A charging unit hangs from its host robot by two side brackets. This is the right one. Datum: the middle of the unit's ring, on its front face; x right, y back, z up (mm).

- Ring: 218 outside, 194 bore. A slot open to the outside runs from y 5 to 10.2 and z -8.2 to 64.2. Two M3 screws cross it along y, on radius 103, at 1° and 21° above x.
- Host: a 16 mm clamping bolt along y at x 182, z 28, with a head 24 across. It pulls the bracket back onto a face at y 10.
- Load at the bolt: 12.5 N along y, and 8 N of weight.
- Nothing beyond x 225.
- Keep it light; it rides on a battery robot.
- Indoors, 5 to 30 °C. Five a year.

Five a year and a light load suit a PLA filament print. The plate is 10 mm thick, from the ring's front face to the host's. At the ring its front half is cut away to radius 109.2. That leaves a tongue 5 mm thick and 72 mm high, with 0.2 mm of play in the slot.

The tongue is the weak section. About its screws, 12.5 N × 86 mm = 1,075 N mm bends 65 mm of width: 4 MPa. The wing is printed on its back, so the tongue lies on the bed and that stress runs along the layers.

Outside the ring the full 10 mm isn't needed as solid. Rows of closed cells, 10 mm wide, lighten it between skins of 1.6 mm, and the printer bridges them without support. The wing stays solid near the ring and within 20 mm of the bolt's centre, where the 24 mm head presses. The bolt hole is 16.5 mm with a small lead-in.

The part in CadQuery (millimetres):

```python
"""Right wing."""

import math
import cadquery as cq

RING_R, RING_BORE_R, RING_T = 109, 97, 10
LAP = 5                                     # a wing's tongue lies behind so much of the ring
FIT = 0.2                                   # play of a printed fit
LEAD = 0.4                                  # lead-in chamfer
SCREW_R = 103                               # circle of the wing screws
SIDE_SCREWS = (1, 21)                       # degrees above +x
WING_START, WING_END, WING_Z, WING_H, WING_CORNER, WING_EDGE = 76, 196, 28, 72, 10, 0.6
CELL_W, CELL_PITCH, CELL_SKIN, CELL_RIM, CELL_BOSS = 10, 13, 1.6, 7, 20   # a wing is a box of closed cells, which the printer bridges
BOLT_X = 182
BOLT_HOLE = 16.5
CLEAR = {2: 2.3, 2.5: 2.8, 3: 3.4}          # clearance holes


def polar(r, angle):
    return r * math.cos(math.radians(angle)), r * math.sin(math.radians(angle))


WING_SCREWS = [polar(SCREW_R, a) for a in SIDE_SCREWS]


def wing_root(wing, screws):
    """The tongue that slides into a fork of the ring; two screws pin it there."""
    ring = (
        cq.Workplane("XY")
        .polyline([
            (0, 0),
            (RING_R + FIT, 0),
            (RING_R + FIT, LAP),
            (RING_BORE_R + LEAD, LAP),
            (RING_BORE_R, LAP + LEAD),
            (RING_BORE_R, RING_T - LEAD),
            (RING_BORE_R + LEAD, RING_T),
            (0, RING_T),
        ])
        .close()
        .revolve(360, (0, 0, 0), (0, 1, 0))
    )
    holes = cq.Workplane("XZ").pushPoints(screws).circle(CLEAR[3] / 2).extrude(-RING_T)
    return wing.cut(ring).cut(holes)


def wing_cells(middle, length, count, bosses):
    """The hollows of a wing, which leave it solid at its root and round its bolts"""
    return (
        cq.Workplane("XZ", origin=(0, CELL_SKIN, 0))
        .center(*middle)
        .rarray(1, CELL_PITCH, 1, count)
        .rect(length, CELL_W)
        .extrude(-(RING_T - 2 * CELL_SKIN))
        .cut(cq.Workplane("XZ").circle(RING_R + CELL_RIM).extrude(-RING_T))
        .cut(cq.Workplane("XZ").pushPoints(bosses).circle(CELL_BOSS).extrude(-RING_T))
    )


def side_wing():
    plate = (
        cq.Workplane("XY", origin=(WING_START, 0, WING_Z))
        .box(WING_END - WING_START, RING_T, WING_H, centered=(False, False, True))
        .edges("|Y and >X").fillet(WING_CORNER)
        .faces("<Y").edges().chamfer(WING_EDGE)
    )
    bolt = cq.Workplane("XZ", origin=(BOLT_X, 0, WING_Z)).circle(BOLT_HOLE / 2).extrude(-RING_T)
    plate = (
        plate.cut(bolt)
        .faces("<Y").edges("%CIRCLE").edges(cq.selectors.RadiusNthSelector(0))
        .chamfer(LEAD)
    )
    cells = wing_cells(((WING_START + WING_END) / 2, WING_Z), WING_END - WING_START - 2 * CELL_RIM, 5, [(BOLT_X, WING_Z)])
    return wing_root(plate, WING_SCREWS).cut(cells)


result = side_wing()
```
